A double belt pulley in a robot's forearm needs a fixed axle that can be shifted to tension a belt. The axle stands on an aluminium floor, in a milled field 71 mm across, with three M4 threads on a 55 mm circle, one of them on the x axis. It must shift 2 mm each way along x.

Measured from the floor, the pulley occupies 8.5 to 32 mm. Pressed into it are two 6800 bearings (10 x 19 x 5 mm, inner ring 12.9 mm across), one from 8.5 to 13.5 mm and one from 25 to 30 mm. An M4 screw and washer will keep the pulley on. The pulley's flange is 43.7 mm across, and the floor screws must be reachable with the belts on.

While tensioning, one belt alone pulls 150 N at 26.5 mm height. The place is dry and covered. 300 a year.

The thin axle decides the material. At its root, 8.5 mm up, the belt bends it with 150 × 18 = 2,700 N mm; on 10 mm diameter that is 28 MPa. C45 steel carries this with plenty in hand and bends a third as much as aluminium would.

I turn axle and foot as one piece. The foot is 67 mm across, which leaves it 2 mm each way in the 71 mm field, and it is 4 mm thick. Three slots, 4.5 x 8.5 mm, all lie along x. On the 55 mm circle the screw heads stay outside the pulley's flange, so a straight key reaches them.

The journal is 9.99 mm, a slip fit, since the bearings are pressed in the pulley. A 12.6 mm shoulder touches only the inner ring. The axle ends at 30.15 mm, 0.15 mm beyond the outer bearing: the washer clamps on the axle's end and never squeezes the balls.

The model, in build123d:

```python
"""Idler seat."""

import math
from typing import NamedTuple
from build123d import *

LEAD_IN = 0.5
PITCH = {3: 0.5, 4: 0.7, 5: 0.8, 6: 1, 8: 1.25, 10: 1.5, 12: 1.75, 16: 2}
CLEARANCE = {3: 3.4, 4: 4.5, 5: 5.5, 6: 6.6, 8: 9, 10: 11, 12: 13.5, 16: 17.5}
TIGHT = 0.01  # interference of a bearing's turning ring, and clearance of its standing ring
END_PLAY = 0.15
BEARINGS = {6800: (10, 19, 5, 12.9), 6802: (15, 24, 5, 17.9), 6807: (35, 47, 7, 38.8)}  # bore, outside, width, inner ring
HERE, CUT = Location(), Mode.SUBTRACT
UP = (Align.CENTER, Align.CENTER, Align.MIN)


def polar(r, angle):
    return r * math.cos(math.radians(angle)), r * math.sin(math.radians(angle))


def ring(pcd, count, start=0, at=HERE):
    return [at * Pos(*polar(pcd / 2, start + 360 * k / count)) for k in range(count)]


class Bolts(NamedTuple):
    """Screws of one size: each seat is the face under a head, and grip is what lies between it and the thread."""

    size: int
    length: int
    grip: float
    seats: list

    def at(self, *frames):
        return self._replace(seats=[frame * seat for frame in frames for seat in self.seats])


PLATE_T = 4
PLATE_TRAVEL = 2
IDLER_BOLTS = Bolts(4, 10, PLATE_T, ring(55, 3, 0, Pos(0, 0, PLATE_T)))  # outside the pulley's flange over the whole travel
IDLER_D, IDLER_Z, IDLER_L = 67, 8.5, 23.5
IDLER_END = IDLER_Z + IDLER_L - 2 + END_PLAY  # the washer is screwed down on the stub's end, clear of the bearings


def disc(d, z0, z1, at=HERE, mode=Mode.ADD):
    with Locations(*(place * Pos(0, 0, z0) for place in (at if isinstance(at, list) else [at]))):
        Cylinder(d / 2, z1 - z0, align=UP, mode=mode)


def spin(points, at=HERE, mode=Mode.ADD):
    """Revolves a closed profile of (diameter, z)."""
    with BuildSketch(Plane.XZ) as profile:
        Polygon(*[(d / 2, z) for d, z in points], align=None)
    solid = revolve(profile.sketch, Axis.Z, mode=Mode.PRIVATE)
    with Locations(*(at if isinstance(at, list) else [at])):
        add(solid, mode=mode)


def turned(z0, outside, inside=(), c=LEAD_IN, at=HERE):
    """A stepped round piece from z0 up. Each step is (diameter, z at its end); outer corners are chamfered."""
    def stairs(steps):
        return [p for (d, z), start in zip(steps, [z0] + [z for _, z in steps]) for p in (Vector(d / 2, start), Vector(d / 2, z))]

    corners, points = stairs(outside) + stairs(inside or [(0, outside[-1][1])])[::-1], []
    for before, p, after in zip(corners[-1:] + corners, corners, corners[1:] + corners[:1]):
        a, b = p - before, after - p
        broken = p.X > 0 and a.cross(b).Z > 0 and min(a.length, b.length) > 2.2 * c > 0
        points += [p - a.normalized() * c, p + b.normalized() * c] if broken else [p]
    spin([(2 * p.X, p.Y) for p in points], at)


def outline(corners, inset=0):
    """A sketch through corners (x, y, radius), drawn inset from them."""
    points = [Vector(x, y) for x, y, _ in corners]
    if sum(p.cross(q).Z for p, q in zip(points, points[1:] + points[:1])) < 0:
        points, corners = points[::-1], corners[::-1]
    arcs = []
    for before, p, after, (_, _, r) in zip(points[-1:] + points, points, points[1:] + points[:1], corners):
        a, b = (p - before).normalized(), (after - p).normalized()
        turn = math.atan2(a.cross(b).Z, a.dot(b))
        p += Vector(-a.Y - b.Y, a.X + b.X) * inset / (1 + a.dot(b))
        r = max(r - math.copysign(1, turn) * inset, 4) if inset else r
        arcs.append((p - a * r * math.tan(abs(turn) / 2), p + b * r * math.tan(abs(turn) / 2), a))
    with BuildSketch() as sketch:
        with BuildLine():
            for (start, end, way), (onward, _, _) in zip(arcs, arcs[1:] + arcs[:1]):
                if (end - start).length > 1e-6:
                    TangentArc(start, end, tangent=way)
                if (onward - end).length > 1e-6:
                    Line(end, onward)
        make_face()
    return sketch.sketch


def stadium(length, width):
    with BuildSketch() as sketch:
        SlotOverall(length, width)
    return sketch.sketch


def prism(shape, z0, z1, at=HERE, mode=Mode.ADD, draft=0, inset=0, edge=0):
    """Extrudes corners or a sketch from z0 to z1, narrowing by draft; edge rounds the far rim."""
    face = (outline(shape, inset) if isinstance(shape, list) else shape).faces()[0].moved(Pos(0, 0, z0))
    face = face if face.normal_at().Z * (z1 - z0) > 0 else -face
    solid = extrude(face, abs(z1 - z0), taper=draft, mode=Mode.PRIVATE).solid()
    if edge:
        solid = solid.fillet(edge, solid.edges().group_by(Axis.Z)[-1 if z1 > z0 else 0])
    with Locations(*(at if isinstance(at, list) else [at])):
        add(solid, mode=mode)


def tap(bolts, through=0):
    """Tapped holes, blind or through a wall of that thickness."""
    top, pitch = -bolts.grip, PITCH[bolts.size]
    if through:
        return disc(bolts.size, top - through, top + 0.5, bolts.seats, CUT)
    core, end = bolts.size - pitch, -bolts.length - 1.6 * pitch
    floor = end - 1.6 * pitch
    spin([(0, top), (bolts.size, top), (bolts.size, end), (core, end), (core, floor), (0, floor - 0.3 * core)], bolts.seats, CUT)


def port(place, size, length):
    """The thread that a stud, plug or fitting goes into."""
    return Bolts(size, length, 0, place if isinstance(place, list) else [place])


def slot_outline():
    return stadium(CLEARANCE[4] + 2 * PLATE_TRAVEL, CLEARANCE[4])


def slots(seats):
    """Slots along x, for tensioning a belt."""
    prism(slot_outline(), -10, 10, [Pos(s.position.X, s.position.Y) for s in seats], CUT)


d, _, _, inner = BEARINGS[6800]
with BuildPart() as stub:
    turned(0, [(IDLER_D, PLATE_T), (inner - 0.3, IDLER_Z), (d - TIGHT, IDLER_END)], c=0.3)
    slots(IDLER_BOLTS.seats)
    tap(port(Pos(0, 0, IDLER_END), 4, 7.2))

result = stub.part
```
